A small air piston is built from a stack of ring magnets and steel discs with an end piece on each side. Your part runs through the middle and holds it together.

Take z = 0 at the middle of the stack. The stack reaches to z = ±7.5, and its rings have a 3.1 bore. Each end piece starts with a 3.1 pilot hole, 1.2 deep, followed by an M2.5 thread to 5.7 deep and a drilled hole to 6.4. Screwed on with 0.1 N m, the end pieces must clamp the stack tight.

The only seal is on one end piece. When air comes from the other side, it pulls that end away from the stack with up to 55 N, once every double stroke. The magnets are magnetised along z and must not be bridged by magnetic material. Allow for 3,000 a year.

The load is a repeated pull of 55 N, and the part must not carry flux past the magnets. Stainless 303 suits both and turns well, so I make the shaft from 3 mm bar, worked at both ends.

The plain shank is 3 mm in the 3.1 bores and keeps the rings in line. It is 16.4 long, so it stands 0.7 out of the 15 mm stack at each side. That centres each end piece in its 1.2 deep pilot, and leaves 0.5 mm so that the end piece meets the stack before it meets the shank.

Each end carries M2.5 over 3.2 mm, behind a relief 1.8 in diameter and 1.1 wide where the threading tool runs out. The relief is weakest: 0.1 / (0.2 x 0.0025) = 200 N of clamp plus 55 N, over 2.54 mm², is 100 MPa. The overall length of 25 puts the tips 5 mm into the end pieces, short of the thread's end at 5.7.

CAD program (CadQuery, mm):

```python
"""Piston shaft."""

import cadquery as cq

SMALL_LEAD_IN = 0.2
M2_5 = (2.5, 0.45, 2.05)
SHAFT_D, SHAFT_L, SHANK_L = 3, 25, 16.4
RELIEF_D, RELIEF_W = 1.8, 1.1


def lathe(*points):
    """A half section of (diameter, z) points, ready to revolve about Z."""
    return cq.Workplane("XZ").polyline([(d / 2, z) for d, z in points]).close()


end, shank = SHAFT_L / 2, SHANK_L / 2
d, tip = M2_5[0], (M2_5[0] - RELIEF_D) / 2
half = [
    (SHAFT_D, shank - SMALL_LEAD_IN),
    (SHAFT_D - 2 * SMALL_LEAD_IN, shank),
    (RELIEF_D, shank),
    (RELIEF_D, shank + RELIEF_W),
    (d, shank + RELIEF_W),
    (d, end - tip),
    (RELIEF_D, end),
    (0, end),
]
shaft = lathe(*[(dia, -z) for dia, z in reversed(half)], *half).revolve(360, (0, 0, 0), (0, 1, 0))

result = shaft
```
